Datum: x from the centre plane, y aft of the nose, z above the keel; mm.
- Left upper skin of a flooded, 8.9 kg underwater drone. It hides foam and housings and comes off for service.
- Right cover: meets it at x 0; has M4 threads at (y 134, z 329) and (431, 268). At the first, a 13 wide accessory neck stands between the covers.
- Side thruster: 78 bore, axis y 158, z 168, mouth at x 54. Water passes; weed and rope must not.
- Nose ring: 110.6 across, axis z 268, with a 4 hole at y 21.
- Front cover: fills the nose from z 124 to 197, back to y 27.
- Light surround: 92 across, axis z 70, in the nose.
- Tether socket: 13 across, upright at x 0, y 307; passes through the underside.
- Top, centred at y 241: intake 106 square with 38 corners, and a 170 × 22 handle.
- Arm foot: 78 high about z 168, starting at y 207.
- Lower bumper: joins along a seam at z 45 to 107.
- Sea water on both sides; knocks at 1 m/s, 4.5 J.
- 300 a year.

Water stands on both sides, so this skin needs toughness against knocks, not pressure strength. ABS, injection moulded with a 2.5 mm wall, suits a large double-curved shell at 300 a year.

It opens sideways. The hull surface is drawn to run on 3 mm past the centre plane, which leaves draft at the seam itself.

The thruster's grille is moulded in, in a shallow recess whose floor lies at x 61. Seventeen curved vanes taper from 1.9 to 1.5 mm toward the outside, and no gap between them exceeds 13 mm. They stand round a hub about 20 mm across. Left open, it would pass a rope 7 mm thicker than the gaps between the vanes do, so a disc 2 mm thick, moulded in at its inner end, closes it. Nothing thicker than 13 mm gets through, and the disc takes only 7% of the bore's area. The right cover's grille guards the thruster's other mouth; its designer is asked for the same disc.

Both screw heads sink into wells. The top one seats 21 mm from the centre plane, and its boss ends at x 6.5, against the accessory neck, so tightening does not bend the shell. The tail boss runs to the centre plane. A small tapered peg enters the nose ring's hole and holds it without a screw. The openings for the handle and the arm foot are drawn 0.3 mm outside their nominal outlines.

CAD program (CadQuery, mm):

```python
"""Left cover."""

import math
import cadquery as cq

CAMERA_Z = 268
LIGHT_Z = 70
THRUST_Z = 168
LATERAL_Y, VERTICAL_Y = 158, 241
WALL = 2.5
PAST = 3  # the surface runs on past the centre plane, which drafts the seam
NOSE_R = 58
KEEL_SLOPE = 0.01  # the stations run on below z = 0, where the keel is cut flat to stand on, with this draft
STATIONS = [  # seam (y, z), crease (y, z), notch (y, z), share of the width, lean, fullness of band, of flank
    ((455, 314), (478, 283), (477, 279), 0.00, 0.10, 4.0, 2.0),
    ((453, 315), (475, 283), (473, 271), 0.38, 0.16, 4.5, 2.0),
    ((445, 316), (464, 283), (463, 259), 0.69, 0.26, 5.0, 2.0),
    ((426, 320), (443, 284), (441, 246), 0.91, 0.34, 5.5, 2.0),
    ((390, 326), (404, 285), (402, 235), 0.99, 0.28, 5.0, 2.0),
    ((335, 333), (345, 287), (348, 227), 1.00, 0.16, 4.0, 2.2),
    ((270, 338), (280, 289), (310, 221), 1.00, 0.07, 3.4, 2.8),
    ((195, 342), (210, 291), (297, 214), 1.00, 0.03, 3.0, 4.0),
    ((120, 340), (148, 292), (293, 206), 1.00, 0.03, 2.6, 5.4),
    ((55, 335), (104, 290), (292, 199), 1.00, 0.03, 2.2, 6.4),
    ((6, 325), (78, 279), (292, 192), 1.00, 0.03, 2.0, 6.8),
    ((-12, 296), (64, 262), (292, 185), 1.00, 0.03, 2.0, 7.0),
    ((-7, 252), (55, 240), (292, 179), 1.00, 0.04, 2.0, 7.0),
    ((5, 205), (47, 208), (292, 173), 1.00, 0.05, 1.8, 7.0),
    ((7, 160), (44, 166), (292, 166), 1.00, 0.06, 1.8, 7.0),
    ((8, 112), (45, 122), (292, 158), 1.00, 0.06, 1.9, 7.0),
    ((12, 62), (50, 86), (292, 150), 1.00, 0.08, 2.2, 6.8),
    ((27, 20), (68, 62), (292, 141), 1.00, 0.18, 2.6, 6.4),
    ((72, -1), (106, 51), (292, 132), 1.00, 0.26, 3.0, 5.8),
    ((150, -5), (165, 48), (293, 123), 1.00, 0.28, 3.4, 4.6),
    ((230, -5), (230, 47), (298, 114), 1.00, 0.26, 3.6, 3.0),
    ((300, -5), (295, 46), (316, 106), 1.00, 0.24, 3.4, 2.0),
    ((360, -5), (355, 45), (356, 98), 1.00, 0.24, 3.2, 1.8),
    ((408, -2), (406, 45), (406, 89), 0.99, 0.22, 3.0, 1.8),
    ((443, 8), (443, 45), (443, 75), 0.90, 0.18, 2.6, 1.8),
    ((465, 22), (465, 45), (464, 62), 0.69, 0.14, 2.2, 1.9),
    ((475, 35), (476, 45), (475, 53), 0.38, 0.10, 2.0, 2.0),
    ((478, 42), (479, 45), (478, 48), 0.00, 0.10, 2.0, 2.0),
]
FLANK_Y = (30, 80, 140, 200, 260, 320, 400, 490)
FLANK = {  # half-widths at FLANK_Y, by height
    45: (60, 72, 79, 79, 74, 67, 54, 35),
    110: (59, 68, 72, 70, 66, 60, 49, 33),
    200: (58, 65, 69, 69, 66, 62, 53, 38),
    290: (56, 64, 69, 71, 69, 65, 56, 40),
}
RIDGE = ((42, 26, 304), (55, 46, 305), (66, 70, 306), (79, 110, 308), (88, 207, 309), (80, 300, 307), (66, 370, 305), (50, 415, 302), (36, 438, 300), (24, 450, 299))
RIDGE_SLOPES = (0.36, 0.6)
WAIST = ((61, 200), (59, 220), (54, 242), (46, 262), (32, 278), (16, 287), (0, 289))
WAIST_R, WAIST_BLENDS = 43, (6, 3)  # its blends at the rim and on the floor
GRILLE_R, GRILLE_HUB_R, GRILLE_VANES, GRILLE_DEPTH = 39, 12, 17, 6
GRILLE_DISC = 2  # thickness of the disc that closes the hub against a rope's end
FOOT_Y, FOOT_HALF = 207, 39  # the arm's foot: its front end and half its height
BEZEL_R, BEZEL_SEAT, NOSE_SWEEP = 55.5, 15, 10
SURROUND_R = 46
INTAKE_SIZE, INTAKE_CORNER = 106, 38
SLOTS_Y, SLOT_LENGTH, SLOT_WIDTH, SLOT_LIP = (40, 134, 429), 28, 13, 1.2
HANDLE_Y, HANDLE_LENGTH, HANDLE_WIDTH, HANDLE_TOP = 241, 170, 22, 354
GATE_PAD = (154, 341.8)  # y and top of a pad for the covers' gate
FRONT_Y, FRONT_Z = 27, (124, 197)  # the front cover's rear edge, bottom and top
CHIN_SEAM = ((26, 71), (38, 75), (52, 77))
BUMPER_SEAM = ((52, 77), (66, 65), (85, 54), (110, 48), (145, 45), (180, 45), (195, 50), (200, 66), (203, 85), (213, 99), (232, 106), (256, 107))
COVER_END = 251
BOND, GAP = 0.08, 0.3  # half of a glued and of an open seam
TOP_SCREW = ((134, 329), 21, SLOT_WIDTH / 2)
TAIL_SCREW = ((431, 268), 8, 0)
BEZEL_PEG_Y = 21
TETHER_Y = 307
TETHER_Z = 241
DRAFT = math.tan(math.radians(1))


def block(x0, x1, y0, y1, z0, z1):
    return cq.Solid.makeBox(x1 - x0, y1 - y0, z1 - z0, cq.Vector(x0, y0, z0))


def rod(start, end, d, d_end=None):
    """A cylinder, or a cone that ends in d_end, between two points."""
    start = cq.Vector(*start)
    way = cq.Vector(*end) - start
    if d_end:
        return cq.Solid.makeCone(d / 2, d_end / 2, way.Length, start, way)
    return cq.Solid.makeCylinder(d / 2, way.Length, start, way)


def outline(*runs):
    """A closed wire in the XY plane: each run is a point or the points of a spline, and straight lines join them."""
    runs = [[cq.Vector(*p) for p in (run if isinstance(run[0], (tuple, list)) else [run])] for run in runs]
    edges = []
    for run, after in zip(runs, runs[1:] + runs[:1]):
        if len(run) > 1:
            edges.append(cq.Edge.makeSpline(run))
        if (run[-1] - after[0]).Length > 1e-6:
            edges.append(cq.Edge.makeLine(run[-1], after[0]))
    return cq.Wire.assembleEdges(edges)


def beside(points, by):
    """The points moved to the left of their line."""
    line = [complex(*p) for p in points]
    ways = [line[min(k + 1, len(line) - 1)] - line[max(k - 1, 0)] for k in range(len(line))]
    return [((q := p + 1j * by * way / abs(way)).real, q.imag) for p, way in zip(line, ways)]


def side_view(wire, x):
    """A wire of the XY plane, stood up in the YZ plane at x."""
    return wire.moved(cq.Plane.named("YZ", (x, 0, 0)).location)


def across(*levels):
    """A ruled loft along x through (x, side view) pairs."""
    return cq.Solid.makeLoft([side_view(wire, x) for x, wire in levels], True)


def upright(wire, z0, z1):
    return cq.Solid.extrudeLinear(wire.moved(cq.Location(cq.Vector(0, 0, z0))), [], cq.Vector(0, 0, z1 - z0))


def rounded_box(y0, y1, z0, z1, r):
    corners = [(y0, z0, 0), (y1, z0, 0), (y1, z1, 0), (y0, z1, 0)]
    face = cq.Face.makeFromWires(cq.Wire.makePolygon([cq.Vector(*p) for p in corners], close=True))
    return face.fillet2D(r, face.Vertices()).outerWire()


def one(shape):
    """The largest solid of a cut."""
    return max(shape.Solids(), key=lambda s: s.Volume())


def blended(body, r, *spots):
    """A fillet along the run of edges that lies nearest to each spot."""
    return body.fillet(r, [min(body.Edges(), key=lambda edge: (edge.positionAt(0.5) - cq.Vector(*spot)).Length) for spot in spots])


def fair(xs, ys):
    """The natural cubic spline through ys at xs, as a function."""
    h = [b - a for a, b in zip(xs, xs[1:])]
    bend = [0.0] * len(xs)
    for _ in range(30):
        for i in range(1, len(h)):
            kink = (ys[i + 1] - ys[i]) / h[i] - (ys[i] - ys[i - 1]) / h[i - 1]
            bend[i] = (6 * kink - h[i - 1] * bend[i - 1] - h[i] * bend[i + 1]) / (2 * (h[i - 1] + h[i]))

    def at(x):
        i = sum(x >= knot for knot in xs[1:-1])
        b = (x - xs[i]) / h[i]
        a = 1 - b
        return a * ys[i] + b * ys[i + 1] + ((a**3 - a) * bend[i] + (b**3 - b) * bend[i + 1]) * h[i] ** 2 / 6

    return at


FLANK_SHARES = [fair(tuple(FLANK), tuple(float(i == k) for i in FLANK)) for k in FLANK]
FLANK_ROWS = [fair(FLANK_Y, row) for row in FLANK.values()]
STATION_COLUMNS = [fair(tuple(range(len(STATIONS))), c) for c in zip(*[(*a, *b, *c, *rest) for a, b, c, *rest in STATIONS])]


def flank(y, z):
    """The flank's half-width before it rounds off into the notch."""
    return sum(share(z) * row(y) for share, row in zip(FLANK_SHARES, FLANK_ROWS))


def evenly(points, count):
    run = [0.0]
    for a, b in zip(points, points[1:]):
        run.append(run[-1] + math.dist(a, b))
    out = []
    for k in range(count + 1):
        s = run[-1] * k / count
        i = sum(s >= r for r in run[1:-1])
        t = (s - run[i]) / (run[i + 1] - run[i])
        out.append(tuple(a + (b - a) * t for a, b in zip(points[i], points[i + 1])))
    return out


def station(s, inset):
    """The section at station s: the band from the seam to the crease, and the flank from there to the notch."""
    last = len(STATIONS) - 1
    here, before, after = ([c(v) for c in STATION_COLUMNS] for v in (s, max(s - 0.3, 0), min(s + 0.3, last)))
    seam, crease, notch = (complex(*here[k:k + 2]) for k in (0, 2, 4))
    seam_way, notch_way = (complex(*after[k:k + 2]) - complex(*before[k:k + 2]) for k in (0, 4))
    tip = 1 / (1 + (min(s, last - s) / 2.2) ** 4)
    seam += inset * (1j * seam_way / abs(seam_way) - 0.6 * tip * (s < last / 2))
    notch -= inset * 1j * notch_way / abs(notch_way)
    crease -= inset * 1.25 * tip
    share, lean, band_power, flank_power = here[6:]

    def with_nose(p, width, left):
        """The square of the half-width at p, where the camera's nacelle is blended in."""
        body = ((width + PAST - inset) * min(share, 1.003)) ** 2 * left
        r = NOSE_R - inset * 1.4
        nose = (r + PAST) ** 2 * (1 - ((p.imag - CAMERA_Z) / r) ** 2 - ((p.real - 8) / (38 if p.real < 8 else 110)) ** 2)
        blend = 400 + 3400 * min(max((CAMERA_Z - p.imag) / 60, 0), 1) ** 2
        return max(body, nose) + max(blend - abs(body - nose), 0) ** 3 / (6 * blend**2)

    widest = flank(crease.real, crease.imag)
    band = lambda u: with_nose(crease + (seam - crease) * u, widest, (1 - lean * u) ** 2 * (1 - u**band_power))
    side = lambda u: with_nose(p := crease + (notch - crease) * u, flank(p.real, p.imag), 1 - u**flank_power)
    low, high = 1, 2
    for _ in range(24):
        low, high = ((low + high) / 2, high) if band((low + high) / 2) > 0 else (low, (low + high) / 2)
    edges = []
    for squared, end, reach, count, way in ((band, seam, low, 14, -1), (side, notch, 1, 20, 1)):
        steps = [reach * math.sin(k * math.pi / 160) for k in range(81)]
        spots = [crease + (end - crease) * u for u in steps]
        line = [(math.sqrt(max(squared(u), 0)) * (u < reach) - PAST, p.real, p.imag) for u, p in zip(steps, spots)]
        points = [cq.Vector(*p) for p in evenly(line, count)[::way]]
        edges.append(cq.Edge.makeSpline(points, parameters=[float(k) for k in range(count + 1)]))
    return cq.Wire.assembleEdges(edges)


def hull(inset=0):
    """The left half of the bare hull, or of what lies inset inside it."""
    loft = cq.Solid.makeLoft([station(k / 2, inset) for k in range(2 * len(STATIONS) - 1)])
    skin = cq.Compound.makeCompound([face for face in loft.Faces() if face.geomType() == "BSPLINE"])

    def level(x):
        low = inset + x * KEEL_SLOPE
        return x, outline((-60, low), (540, low), (540, 380), (-60, 380))

    stock = across(level(-inset / 4), level(120))
    return min(stock.split(skin).Solids(), key=lambda s: s.BoundingBox().xlen)


def fin(edge, slopes, back=0, depth=26, nose=1.2):
    """A wedge with a round nose, lofted along its edge; most of it lies inside the hull."""
    (up, down), sections = slopes, []
    xs, ys, zs = zip(*edge)
    x_at, z_at = fair(ys, xs), fair(ys, zs)
    for k in range(17):
        y = ys[0] + (ys[-1] - ys[0]) * (1 - math.cos(k * math.pi / 16)) / 2
        x, z = x_at(y), z_at(y)
        tip, root = x - back, x - depth - back / 4
        top, bottom = (cq.Vector(tip - nose, y, z + way * nose) for way in (1, -1))
        run = tip - nose - root
        corners = [top, top + cq.Vector(-run, 0, run * up), bottom + cq.Vector(-run, 0, -run * down), bottom]
        lines = [cq.Edge.makeLine(a, b) for a, b in zip(corners, corners[1:])]
        sections.append(cq.Wire.assembleEdges([*lines, cq.Edge.makeThreePointArc(bottom, cq.Vector(tip - 0.3, y, z), top)]))
    return cq.Solid.makeLoft(sections)


def waist_line(inset):
    """The waist in plan, from the grille to the centre plane."""
    return [(WAIST[0][0] - inset, WAIST[0][1]), *beside([*WAIST, (-WAIST[-2][0], WAIST[-2][1])], inset)[1:-1]]


def waist_body(inset):
    points = [cq.Vector(*p) for p in waist_line(inset)]
    curve = cq.Edge.makeSpline(points, tangents=[cq.Vector(0, 1, 0), cq.Vector(-1, 0, 0)])
    start, end = curve.startPoint(), curve.endPoint()
    corners = [end, cq.Vector(-9, end.y), cq.Vector(-9, 60), cq.Vector(start.x, 60), start]
    return upright(cq.Wire.assembleEdges([curve, *cq.Wire.makePolygon(corners).Edges()]), 80, 260)


def waist_recess(inset):
    def slot(r):
        top, low = cq.Vector(LATERAL_Y, THRUST_Z + r), cq.Vector(LATERAL_Y, THRUST_Z - r)
        ends = cq.Wire.makePolygon([low, cq.Vector(310, low.y), cq.Vector(310, top.y), top])
        return cq.Wire.assembleEdges([cq.Edge.makeThreePointArc(top, cq.Vector(LATERAL_Y - r, THRUST_Z), low), *ends.Edges()])

    floor = WAIST[0][0]
    return across((-5, slot(WAIST_R - 1.5 + inset)), (floor - 2 - inset / 2, slot(WAIST_R - 0.5 + inset)), (floor + 18, slot(WAIST_R + 19 + inset * 1.45))).cut(waist_body(inset))


def form(inset=0):
    """The hull with its ridge and its waist."""
    body = (
        cq.Workplane(obj=hull(inset))
        .union(cq.Workplane(obj=fin(RIDGE, RIDGE_SLOPES, inset * 1.9)))
        .cut(cq.Workplane(obj=waist_recess(inset)))
    )
    return one(body.val())


def nose_trim(back=0):
    """All that lies ahead of the bezel's rim, which sweeps back at the sides."""
    rim = [(x, back + NOSE_SWEEP * (x / 56) ** 2) for x in range(-70, 71, 14)]
    return upright(outline(rim, (70, -70), (-70, -70)), FRONT_Z[1] + 6, 345)


def handle_plan(grow=0):
    half, width = HANDLE_LENGTH / 2 + grow, HANDLE_WIDTH / 2 + grow
    side = [(width * (1 - abs(t) ** 5) ** 0.5, HANDLE_Y + half * t) for t in (-1, -0.97, -0.9, -0.75, -0.5, 0, 0.5, 0.75, 0.9, 0.97, 1)]
    points = [cq.Vector(*p) for p in side + [(-x, y) for x, y in side[-2:0:-1]]]
    return cq.Wire.assembleEdges([cq.Edge.makeSpline(points, periodic=True)])


def intake_plan(size, corner):
    return rounded_box(-size / 2, size / 2, VERTICAL_Y - size / 2, VERTICAL_Y + size / 2, corner)


def light_hole():
    return rod((0, -10, LIGHT_Z), (0, 38, LIGHT_Z), 2 * (SURROUND_R + BOND))


def top_slots():
    half, reach = SLOT_WIDTH / 2, SLOT_LENGTH / 2
    return [upright(rounded_box(-half, half, y - reach, y + reach, half - 1), 308, 390) for y in SLOTS_Y]


def top_openings():
    bezel = rod((0, -50, CAMERA_Z), (0, BEZEL_SEAT, CAMERA_Z), 2 * BEZEL_R)
    return [upright(intake_plan(INTAKE_SIZE, INTAKE_CORNER), 318, 390), upright(handle_plan(GAP), 322, 391), bezel]


def side_prism(view):
    """A side view drawn through the half hull."""
    return cq.Solid.extrudeLinear(side_view(view, -5), [], cq.Vector(101, 0, 0))


def foot_end(grow):
    """The round front end of the arm's foot in side view, from below."""
    turns = [k * math.pi / 12 for k in range(13)]
    return [(FOOT_Y + 26 - (26 + grow) * abs(math.sin(t)) ** 0.9 * (0 < t < 3.1), THRUST_Z - (FOOT_HALF + grow) * math.cos(t)) for t in turns]


def cover_view():
    foot = foot_end(GAP)
    chin, seam = beside(CHIN_SEAM, BOND), beside(BUMPER_SEAM, BOND)
    return outline((-50, chin[0][1]), chin[:-1] + seam[:1], seam, (COVER_END - GAP, foot[0][1]), foot, (320, foot[-1][1]), (500, 215), (500, 380), (-50, 380))


def front_view(grow):
    return rounded_box(-40, FRONT_Y + grow, FRONT_Z[0] - grow, FRONT_Z[1] + grow, 14)


def screw_well(screw, inset, open_top=False):
    """The well through which a cover screw's head goes in."""
    (y, z), seat, _ = screw
    r = 4.6 + inset
    if not open_top:
        return rod((seat - inset, y, z), (80, y, z), 2 * r, 2 * r + 3)
    view = lambda r: rounded_box(y - r, y + r, z - r, z + 30, r - 0.1)
    return across((seat - inset, view(r)), (70, view(r + 3)))


def cover_form(inset):
    """The form with the hollows that only one side has."""
    return one(form(inset).cut(screw_well(TOP_SCREW, inset, True), screw_well(TAIL_SCREW, inset)))


def cover_outside():
    """With the top slots and the blends."""
    floor, (rim, foot) = WAIST[0][0], WAIST_BLENDS
    body = blended(cover_form(0), rim, (floor + 7, LATERAL_Y - WAIST_R - 8, THRUST_Z))
    body = blended(body, foot, (floor, LATERAL_Y - WAIST_R, THRUST_Z))
    return blended(one(body.cut(*top_slots())), SLOT_LIP, *((SLOT_WIDTH / 2, y, HANDLE_TOP - 10 - y / 20) for y in SLOTS_Y))


def grille():
    """Curved vanes round a closed hub, in the floor of the waist."""
    face = WAIST[0][0]
    back = face - GRILLE_DEPTH

    def vane(half):
        line = [(r * math.cos(a), r * math.sin(a)) for r, a in ((GRILLE_HUB_R - 1, 0), (19, 0.04), (29, 0.2), (GRILLE_R + 0.8, 0.45))]
        return outline(beside(line, half), beside(line, -half)[::-1])

    ring = rod((back, 0, 0), (face - 0.5, 0, 0), 2 * GRILLE_R + 4.6, 2 * GRILLE_R + 4.2).cut(
        rod((back, 0, 0), (face, 0, 0), 2 * GRILLE_R - 0.6, 2 * GRILLE_R - 0.2)
    )
    hub = rod((back, 0, 0), (face - 0.2, 0, 0), 2 * GRILLE_HUB_R + 0.4, 2 * GRILLE_HUB_R)
    blade = across((back, vane(0.95)), (face - 0.7, vane(0.75)))
    vanes = [blade.rotate(cq.Vector(0, 0, 0), cq.Vector(1, 0, 0), 360 * k / GRILLE_VANES) for k in range(GRILLE_VANES)]
    hollow = rod((back + GRILLE_DISC, 0, 0), (face, 0, 0), 2 * GRILLE_HUB_R - 3.6, 2 * GRILLE_HUB_R - 3.2)
    body = one(ring).fuse(hub, *vanes).clean().cut(hollow).clean()
    return one(body).translate(cq.Vector(0, LATERAL_Y, THRUST_Z))


def grille_hole():
    return rod((40, LATERAL_Y, THRUST_Z), (90, LATERAL_Y, THRUST_Z), 2 * GRILLE_R + 0.4)


def tether_hole():
    return upright(rounded_box(-19, 7, TETHER_Y - 7, TETHER_Y + 7, 6.9), 205, TETHER_Z)


def cover_bosses():
    """Inner bosses of the cover screws, and the peg that holds the bezel."""
    bosses = [rod((BEZEL_R - 5, BEZEL_PEG_Y, CAMERA_Z), (BEZEL_R + 1.5, BEZEL_PEG_Y, CAMERA_Z), 3.6, 3.9)]
    for (y, z), seat, end in (TOP_SCREW, TAIL_SCREW):
        reach = seat - 1
        bosses.append(rod((end, y, z), (reach, y, z), 9.4, 9.4 + (reach - end) * DRAFT * 1.4))
    (y, z), seat, end = TOP_SCREW
    web = across((end, rounded_box(y - 1, y + 1, z, z + 20, 0.1)), (40, rounded_box(y - 1.5, y + 1.5, z, z + 20, 0.1)))
    bosses.append(one(web.intersect(block(0, seat - 1, 0, 500, 0, 400))))
    return bosses


def cover_holes():
    return [rod((end - 1, y, z), (seat + 1, y, z), 4.8, 4.4) for (y, z), seat, end in (TOP_SCREW, TAIL_SCREW)]


def side_cover():
    """A side cover, drawn on the left."""
    room = cover_form(WALL).cut(nose_trim(3), *cover_bosses()).clean()
    cover = cover_outside().intersect(side_prism(cover_view())).clean()
    cover = cover.cut(*room.Solids()).clean()
    cover = cover.cut(nose_trim(), *top_openings(), light_hole(), grille_hole(), tether_hole(), *cover_holes()).clean()
    cover = cover.cut(side_prism(front_view(GAP))).clean()
    pad = block(0, 2.4, GATE_PAD[0] - 1.4, GATE_PAD[0] + 1.4, GATE_PAD[1] - 1.5, GATE_PAD[1])
    return one(cover.fuse(grille(), pad).clean())


result = cq.Workplane(obj=side_cover())
```
